- Stops a wide drip tray from tipping when it is drawn out of a barbecue. One is needed at each side.
- Datum: the inner face of the side wall, and the top of the rail that the tray slides on.
- The tray's runner is a 0.8 mm lip lying on the rail, from 23.4 to 35.4 mm off the wall. The tray's side drops at 35.4 mm.
- The tray is 456 mm long, weighs 80 N with fat, and is used up to 400 mm out. It must also pull right out.
- The rail's front end is 2 mm behind the tray's front wall.
- Free height above the rail: 17 mm, but 12.5 mm under two cable clips on the left wall.
- The wall is 0.8 mm sheet. M4 thin-sheet screws come from outside through its 4.8 mm holes, 9 mm below the rail's top and 150 mm each side of the tray's middle.
- Heat and grease. 3,000 a year for both sides.

Drawn out 400 mm, the tray has its weight 174 mm in front of the rail's end and only about 53 mm left inside. Its tail pushes up with 80 x 174 / 53 = 263 N, about 130 N on each side.

An angle screwed to the wall takes this. Its upper leg reaches 33.4 mm inward and covers 10 mm of the runner, with 1.2 mm of play above it. The push acts some 26 mm from the upright leg. Spread over about 52 mm of length, it bends 2 mm sheet to roughly 100 MPa. In 0.8 mm sheet it would be six times that, and the leg would fold.

The angle is 452 mm long, so it guides the tray over its whole stroke. Two screw holes lie 150 mm each side of the middle, so the same piece turned round fits the other wall. It is 430 stainless, laser cut with one bend.

The model, in CadQuery:

```python
"""Tray keeper, drawn in place on the right wall.

The origin is on the ground at the barbecue's front centre, with Y to the back and Z up.
The wall's inner face is at X = 728.4 and the top of the rail at Z = 682.
"""

import cadquery as cq

SHEET = 0.8
PLATE = 2.0
THICK_PILOT = 3.3
HEAD_X = 730
WEB_X = HEAD_X - SHEET
TRAY_Y = 44
TRAY_X, TRAY_BACK, TRAY_RAIL = 693, 490, 682
TRAY_END = TRAY_BACK + 10
TRAY_MID, KEEPER_Z = (TRAY_Y + TRAY_END) / 2, TRAY_RAIL + 2

KEEPER_SCREWS = [(TRAY_MID + y, KEEPER_Z - 11) for y in (-150, 150)]


x, top = WEB_X - SHEET, KEEPER_Z + PLATE
keeper = (
    cq.Workplane("XZ", origin=(0, TRAY_END - 2, 0))
    .moveTo(x, top - 21)
    .lineTo(x, top - 2 * PLATE)
    .tangentArcPoint((-2 * PLATE, 2 * PLATE))
    .lineTo(TRAY_X + 2, top)
    .lineTo(TRAY_X + 2, top - PLATE)
    .lineTo(x - 2 * PLATE, top - PLATE)
    .tangentArcPoint((PLATE, -PLATE))
    .lineTo(x - PLATE, top - 21)
    .close()
    .extrude(TRAY_END - TRAY_Y - 4)
)
screw_holes = (
    cq.Workplane("YZ", origin=(WEB_X, 0, 0))
    .pushPoints(KEEPER_SCREWS)
    .circle(THICK_PILOT / 2)
    .extrude(5, both=True)
)

result = keeper.cut(screw_holes)
```
